A fin hangs on the side of a hollow polyethylene float, and one 3.2 mm wall is too weak to hold it. We need something to carry the pivot across the float, through a 20 mm hole drilled in both walls.

Measured from the float's centreline, the outer faces of the walls lie at 57 to 64 mm round the hole. Further forward the float swells to 68.5 mm, and the fin must fold flat along it without rubbing. A 1.5 mm insert flange and a 1.6 mm washer sit between your part and the fin. The pivot screw goes into a knurled heat-set insert, 10 mm across and 16 mm long. Side flow puts 13 N m on the pivot.

The float is used on either side of the boat, and its inside must stay dry. Quantity: 600 a year.

The joint has to be watertight and carry load, so I use polyethylene rod, which welds to the float's own material with a fillet round each end. Rod of 20 mm fills the hole as bought; it only needs sawing and drilling.

The length is 134 mm. Each end then stands 67 mm from the centreline, and with flange and washer the fin's face is at 70.1 mm, about 1.5 mm clear of the float where it folds along it. The ends also stand proud of the walls, which leaves an edge for the weld.

Both ends get a 9.6 mm pocket, 18 mm deep, so the float fits either side. At a pocket the rod's section modulus is 744 mm³, and 13 N m gives 17 MPa, against a yield of about 25 MPa. Passing through both walls turns the moment into a pair of forces of roughly 110 N, one on each.

CAD program (build123d, mm):

```python
"""Fin post."""

from build123d import *

POCKET_D = 9.6
POCKET_L = 18
POST_D, POST_L = 20, 134  # a rod welded through both walls carries the fin, as the shop's moulds have no side pins
SIDES = (-1, 1)  # the rod's two ends, along z


def turned(points, mode=Mode.ADD, at=(0, 0, 0)):
    """Revolves an outline of (radius, height) about z."""
    return add(Pos(at) * Solid.revolve(Face(Wire.make_polygon([(r, 0, z) for r, z in points])), 360, Axis.Z), mode=mode)


with BuildPart() as post:
    Cylinder(POST_D / 2, POST_L)
    for s in SIDES:  # a drilled pocket for an insert in each end
        turned([(0, s * POST_L / 2), (POCKET_D / 2, s * POST_L / 2), (POCKET_D / 2, s * (POST_L / 2 - POCKET_L)), (0, s * (POST_L / 2 - POCKET_L - 0.3 * POCKET_D))], Mode.SUBTRACT)

result = post.part
```
